This is the middle of a servo motor's frame. It joins two end shields, holds the stator and sheds its heat. Lengths run from its front end; angles are seen from the rear, anticlockwise from the right.

- The shields' faces are 88 mm apart. Their registers are 78.97 mm (front) and 79.97 mm (rear), each 4.5 mm long with an O-ring.
- Four M4 screws enter each end by 7 mm, on a 90 mm circle: front from 31°, rear from 59°, every 90°.
- The stator pack is 80.09 mm across and lies from 24 to 76 mm.
- A 4 x 4 x 12 key on top, centred at 53 mm, has its foot 38.4 mm from the axis.
- Four M6 heads, 10 mm across, lie on a 100 mm circle at 45° and are reached from behind.
- A 32 x 40 mm label sits on top, centred at 42 mm.
- The front flange is 86 mm square.
- Peak torque 7.1 N m; 100 °C; oil mist.
- 20,000 a year.

The section is the same from end to end, so I extrude it in 6063-T6, saw it to 88 mm and bore it in one chucking. It is 85 mm square with channelled corners, whose floors lie 44.2 mm from the axis and clear the M6 heads by 0.8 mm.

The rear bore is 80 mm. Warmed by 150 K it opens 0.28 mm, so the pack drops in and is gripped on cooling. At 24 mm the bore steps down to 79 mm, which stops the pack and fits the front register.

At 100 °C only about 0.02 mm of the grip is left, so the key takes the torque. Its slot goes right through the 2.5 mm wall; retaining compound seals it and the label covers it.

The M4 threads are blind, 10 mm deep. The flats carry shallow grooves, left out under the label. The tightest spot is 0.9 mm, between an M4 thread and a groove's floor. The outside is painted black, with the bores masked.

The model, in CadQuery:

```python
"""Housing. z runs rearward and y is up; z = 0 is the front flange's mounting face, 10 mm ahead of the housing's front end."""

import math
import cadquery as cq

FLANGE_T = 10
FRAME_PCD, FRONT_SCREW_ANGLE, REAR_SCREW_ANGLE = 90, 31, 59
FRONT_REGISTER_D = 79
LEAD_IN = 0.5
BODY, BODY_FLAT, BODY_STEP, BODY_END = 85, 56, 8, 98
BODY_GROOVES, GROOVE_W, GROOVE_DEPTH = (12.5, 18, 23.5), 3.2, 1
FRAME_TAP = 10
STACK_Z = 34
STATOR_D = 80
STATOR_KEY_W, STATOR_KEY_L, STATOR_KEY_Z, STATOR_KEY_PLAY = 4, 12, 63, 0.04


def tan(degrees):
    return math.tan(math.radians(degrees))


def polar(r, degrees):
    return r * math.cos(math.radians(degrees)), r * math.sin(math.radians(degrees))


def circle_of(d, count, first):
    """Evenly spaced places on a bolt circle."""
    return [polar(d / 2, first + 360 * k / count) for k in range(count)]


def revolved(points):
    """Half a section (r, z), revolved about z."""
    return cq.Workplane("XZ").polyline(points).close().revolve(360, (0, 0, 0), (0, 1, 0))


def turned(point, degrees):
    c, s = polar(1, degrees)
    return point[0] * c - point[1] * s, point[0] * s + point[1] * c


FRONT_SCREWS = circle_of(FRAME_PCD, 4, FRONT_SCREW_ANGLE)
REAR_SCREWS = circle_of(FRAME_PCD, 4, REAR_SCREW_ANGLE)


def body_outline():
    """The housing's section: four flats between corner channels that clear the mounting bolts. The top flat lacks the inner grooves."""
    half, edge, points = BODY / 2, BODY_FLAT / 2, []
    for angle in (0, 90, 180, 270):
        grooves = BODY_GROOVES[1:] if angle == 90 else BODY_GROOVES
        side = [(half, -edge)]
        for y in sorted(s * g for g in grooves for s in (-1, 1)):
            side += [(half, y - GROOVE_W / 2), (half - GROOVE_DEPTH, y - GROOVE_W / 2 + 0.5), (half - GROOVE_DEPTH, y + GROOVE_W / 2 - 0.5), (half, y + GROOVE_W / 2)]
        side += [(half, edge), (half - BODY_STEP, edge), (edge, half - BODY_STEP)]
        points += [turned(p, angle) for p in side]
    return points


def at_corner(e, outer):
    """Whether an upright edge belongs to a corner channel: at its mouth (outer) or at its bottom."""
    x, y = abs(e.Center().x), abs(e.Center().y)
    return min(x, y) > BODY_FLAT / 2 - 1 and (max(x, y) > BODY / 2 - 0.1) == outer


def drill_depth(pitch, depth):
    """Depth of the full-size core hole under a blind thread."""
    return depth + 2.5 * pitch


def tapped(d, pitch, depth):
    """A blind tapped hole down from z = 0, with its core hole and drill point."""
    core, deep = (d - pitch) / 2, drill_depth(pitch, depth)
    return revolved([(0, 0), (d / 2, 0), (d / 2, -depth), (core, -depth), (core, -deep), (0, -deep - core * tan(20))])


front, rear = FRONT_REGISTER_D / 2, STATOR_D / 2
housing = (
    cq.Workplane("XY", origin=(0, 0, FLANGE_T))
    .polyline(body_outline()).close()
    .extrude(BODY_END - FLANGE_T)
)
housing = housing.edges("|Z").filter(lambda e: at_corner(e, False)).fillet(1.5)
housing = housing.edges("|Z").filter(lambda e: at_corner(e, True)).fillet(1)

housing = housing.cut(revolved([
    (0, FLANGE_T), (front + LEAD_IN, FLANGE_T), (front, FLANGE_T + LEAD_IN), (front, STACK_Z), (rear, STACK_Z),
    (rear, BODY_END - LEAD_IN), (rear + LEAD_IN, BODY_END), (0, BODY_END),
]))

screw_hole = tapped(4, 0.7, FRAME_TAP)
for x, y in FRONT_SCREWS:
    housing = housing.cut(screw_hole.rotate((0, 0, 0), (1, 0, 0), 180).translate((x, y, FLANGE_T)))
for x, y in REAR_SCREWS:
    housing = housing.cut(screw_hole.translate((x, y, BODY_END)))

stator_key = (
    cq.Workplane(cq.Plane(origin=(0, BODY / 2, STATOR_KEY_Z), xDir=(0, 0, 1), normal=(0, 1, 0)))
    .slot2D(STATOR_KEY_L + STATOR_KEY_PLAY, STATOR_KEY_W + STATOR_KEY_PLAY)
    .extrude(-STATOR_KEY_W)
)
housing = housing.cut(stator_key)

result = housing
```
